Needed: the pin that holds a caster's swivel head together for life, 200,000 a year. Its datum is the top face of the stack that it clamps.
- Stack: three steel sheets, 5.5 mm thick in all, with 9 mm square holes whose corners have 2 mm radii.
- Above: a dish 3 mm deep, its floor flat to 7.9 mm radius. The pin must not stand out of it.
- Below: a face that is flat to 8.8 mm radius.
- Pull: 190 N on the lowest sheet, at 16.5 mm from the axis.
- Torque: 13 Nm between the lowest sheet and the top one when the swivel is locked (590 N on the wheels, a grip of 2/3, 33 mm of trail). They may not slip.
- No loosening, and no adjustment on the line.

A thread could work loose, so this is a rivet: C10C wire, cold headed and zinc plated, with its tail upset in assembly.

The shank is square like the holes. Upsetting swells it until it fills them, so the 13 Nm passes through flats and not through friction. The lowest sheet is only 1.5 mm thick. Half of each side bears there, which gives 31 mm³ of area times lever: 13,000 Nmm / 31 mm³ = 420 MPa. A pin may bear with 1.5 times the yield of the softer steel, about 450 MPa for cold-drawn C10C, so the flats hold, with little to spare. The pull is small for its section: 190 N / 78 mm² = 2.4 MPa, and about 30 MPa more if the shank alone took the bending from its 16.5 mm offset.

The head is 15.5 mm across, to use the dish's flat floor, and 2.2 mm high, which keeps it 0.8 mm below the rim. The set tail is 14 mm across and 2.5 mm high and stays on the flat below. Both overlap the square by at least 2.5 mm at the middle of each flat, which resists the off-centre pull. The outer edges of head and tail have 0.8 mm radii.

The model, in FreeCAD:

```python
"""Kingpin."""

import FreeCAD as App
import Part
from FreeCAD import Vector

PLATE_T = 2.5
PIN_HEAD_D, PIN_HEAD_H, PIN_EDGE = 15.5, 2.2, 0.8
PIN_HOLE, PIN_CORNER, PIN_TAIL_D, PIN_TAIL_H = 9, 2, 14, 2.5
CUP_T = 1.5
PIN_GRIP = PLATE_T + 2 * CUP_T

head = Part.makeCylinder(PIN_HEAD_D / 2, PIN_HEAD_H)
grip = Part.makeBox(
    PIN_HOLE, PIN_HOLE, PIN_GRIP, Vector(-PIN_HOLE / 2, -PIN_HOLE / 2, -PIN_GRIP)
)
corners = [e for e in grip.Edges if e.BoundBox.ZLength > PIN_GRIP / 2]
grip = grip.makeFillet(PIN_CORNER, corners)
tail = Part.makeCylinder(
    PIN_TAIL_D / 2, PIN_TAIL_H, Vector(0, 0, -PIN_GRIP - PIN_TAIL_H)
)
pin = head.fuse(grip).fuse(tail)

faces = sorted(pin.Faces, key=lambda f: f.CenterOfMass.z)
pin = pin.makeFillet(PIN_EDGE, faces[0].Edges + faces[-1].Edges)

result = pin
Part.show(result)
```
